- Left shoulder of a table-top robot's round body. It carries a socket panel and half of a gripper's upper fixing.
- Datum: body axis at the base's upper rim; x forward, y left, z up.
- Base rim: radius 49.4, skin leaning in 1 degree. Locating lips stand 2.15 inside the skin, 2.5 high, at x -27 to -14 and 14 to 38.
- Hood and base flank: y 20.8 at z 0, 19.7 at z 67.
- Hood feet: tops at z 49, with collars of 6.85 bore up to z 51, at (26, 29) and (-18, 32). 2.6 mm screws come up through them to z 56.
- The gripper's tab lies at z 67. Its 2.6 mm screw at (26, 29) reaches down to z 61 and brings 28 N sideways and 13 N upwards.
- Socket panel: 140 degrees from the front, 17 x 45, centred at z 21. Its contacts pass through a band 11.2 wide, z 1.9 to 40.1.
- Dry classroom; 2,000 a year.

This is a visible shell at 2,000 a year, so it is moulded in self-coloured ABS. The wall is 2 mm, which leaves 0.15 mm to the base's lips. A 0.2 mm gap runs along the rim and the hood's flank.

Two 6.6 mm bosses hang from the roof to the hood's feet at z 49, so the screws from below clamp cover, hood and base in one go. Ribs 1.5 mm thick tie each boss to the outer wall; they stop 4 mm short of the tip to clear the collars.

The front boss is piloted from both ends. The body's screw stops at z 56 and the gripper's at z 61, so they share one boss with 5 mm between their tips.

The opening for the contacts is 11.6 mm wide at its top and runs down to the lower edge, widening at 3 degrees a side. That way the core forms it and it needs no slide; the panel hides the extra width. The open side toward the hood needs none either: its edges lean 1 degree the same way, so the same core forms them as it draws down.

The model, in build123d:

```python
"""Left cover. Here z counts from the table: the base's rim, the brief's z 0, is at z 40."""

from functools import cache
from math import hypot, radians, tan
from build123d import *

WALL = 2
RIB = 1.5  # at the root
DRAFT = 1
RIB_DRAFT = 0.6
SHUT_OFF = 3  # lean of the edges at which a mould's halves meet
SEAM_GAP = 0.2
FAR = 200
PILOT = 2.1
BODY_D = 100
UNDERSIDE = 4
SEAM = 40
REAR_TONGUE = 87
SHOULDER = 107
HEIGHT = 160
CREST_W = 40
SHOULDER_EDGE_R = 3
FRONT_PILLAR, REAR_PILLAR = (26, 29), (-18, 32)
PILLARS = [(x, side * y) for x, y in (FRONT_PILLAR, REAR_PILLAR) for side in (1, -1)]
FOOT_TOP = REAR_TONGUE + WALL
COVER_BOSS_D = 6.6
PORT_ANGLE, PORT_Z, PORT_PITCH, PORT_ROWS, PORT_SPAN = 140, 61, 7, 6, 8
CONTACT_D = 3.2
PORT_NOTCH_W = PORT_SPAN + CONTACT_D + 0.4
PORT_NOTCH_TOP = PORT_Z + (PORT_ROWS - 1) * PORT_PITCH / 2 + CONTACT_D / 2 + 0.3
STAND = (Align.CENTER, Align.CENTER, Align.MIN)
CUT = Mode.SUBTRACT


def slope(angle):
    return tan(radians(angle))


def radius(z):
    """Of the body's outside."""
    return BODY_D / 2 - (z - UNDERSIDE) * slope(DRAFT)


def crest(z):
    """Half the width of the hood and of the base's tongues."""
    return CREST_W / 2 - (z - REAR_TONGUE) * slope(DRAFT)


def block(x0, x1, y0, y1, z0, z1):
    return Solid.make_box(abs(x1 - x0), abs(y1 - y0), abs(z1 - z0), Plane((min(x0, x1), min(y0, y1), min(z0, z1))))


def drawn(sketch, root, tip, draft=RIB_DRAFT):
    """The sketch at height root, tapering toward height tip."""
    solids = [Solid.extrude_taper(face, Vector(0, 0, abs(tip - root)), draft) for face in sketch.faces()]
    return Compound([(s if tip > root else s.mirror(Plane.XY)).translate((0, 0, root)) for s in solids])


def rib(x0, x1, y0, y1, root, tip, draft=RIB_DRAFT):
    return drawn(Face.make_rect(abs(x1 - x0), abs(y1 - y0)).translate(((x0 + x1) / 2, (y0 + y1) / 2)), root, tip, draft)


def bosses(points, root, tip, d, draft=DRAFT, mode=Mode.ADD):
    """Drafted posts, or cored holes, d across at the tip."""
    ends = (d / 2 + abs(tip - root) * slope(draft), d / 2)
    with Locations(*[(x, y, min(root, tip)) for x, y in points]):
        Cone(*(ends if tip > root else ends[::-1]), abs(tip - root), align=STAND, mode=mode)


def pilots(points, mouth, end, d):
    """Cored holes for thread-forming screws: d across where the thread grips, drafted, with a lead-in."""
    at_mouth = d + d * 2 * slope(RIB_DRAFT)
    bosses(points, mouth, end, at_mouth - 2 * abs(end - mouth) * slope(RIB_DRAFT), RIB_DRAFT, CUT)
    bosses(points, mouth, mouth + (0.35 if end > mouth else -0.35), at_mouth - 0.05, 45, CUT)


def barrel(z0, z1, inset=0):
    return Solid.make_cone(radius(z0) - inset, radius(z1) - inset, z1 - z0, Plane((0, 0, z0)))


@cache
def slab(z0, z1, inset=0, x0=-FAR, x1=FAR):
    """What lies between the crest's flat sides."""
    with BuildPart() as part:
        with BuildSketch(Plane.YZ.offset(x0)):
            Polygon((inset - crest(z0), z0), (crest(z0) - inset, z0), (crest(z1) - inset, z1), (inset - crest(z1), z1), align=None)
        extrude(amount=x1 - x0)
    return part.part


@cache
def shoulders(inset=0):
    with BuildPart() as part:
        add(barrel(SEAM + SEAM_GAP - inset, SHOULDER - inset, inset))
        fillet(part.edges().sort_by(Axis.Z)[-1], SHOULDER_EDGE_R - inset)
    return part.part


def side_cover(side):
    """What both covers share."""
    screws = [(x, y) for x, y in PILLARS if y * side > 0]
    with BuildPart() as part:
        add(shoulders())
        add(shoulders(WALL), mode=CUT)
        add(slab(0, HEIGHT, -SEAM_GAP), mode=CUT)
        add(block(-FAR, FAR, 0, -side * FAR, 0, FAR), mode=CUT)
        # Bosses that clamp the hood's feet; the front one also takes the gripper's screw
        bosses(screws, SHOULDER - WALL, FOOT_TOP, COVER_BOSS_D, RIB_DRAFT)
        for x, y in screws:
            tie = rib(hypot(x, y), radius(SHOULDER) - WALL * 0.7, -RIB / 2, RIB / 2, SHOULDER - WALL, FOOT_TOP + 4)
            add(tie.rotate(Axis.Z, Vector(1, 0).get_signed_angle(Vector(x, y), Vector(0, 0, 1))))
        pilots(screws[1:], FOOT_TOP, SHOULDER - WALL, PILOT)
        for mouth in (FOOT_TOP, SHOULDER):
            pilots(screws[:1], mouth, (FOOT_TOP + SHOULDER) / 2, PILOT)
    return part.part


@cache
def port_notch():
    """Behind the socket strip; the uppermost contacts locate the strip in it."""
    half = PORT_NOTCH_W / 2 + (PORT_NOTCH_TOP - SEAM) * slope(SHUT_OFF)
    notch = rib(radius(SEAM) - 3 * WALL, BODY_D, -half, half, SEAM, PORT_NOTCH_TOP, SHUT_OFF)
    return notch.rotate(Axis.Z, PORT_ANGLE)


@cache
def make_left_cover():
    with BuildPart() as part:
        add(side_cover(1))
        add(port_notch(), mode=CUT)
    return part.part


result = make_left_cover()
```
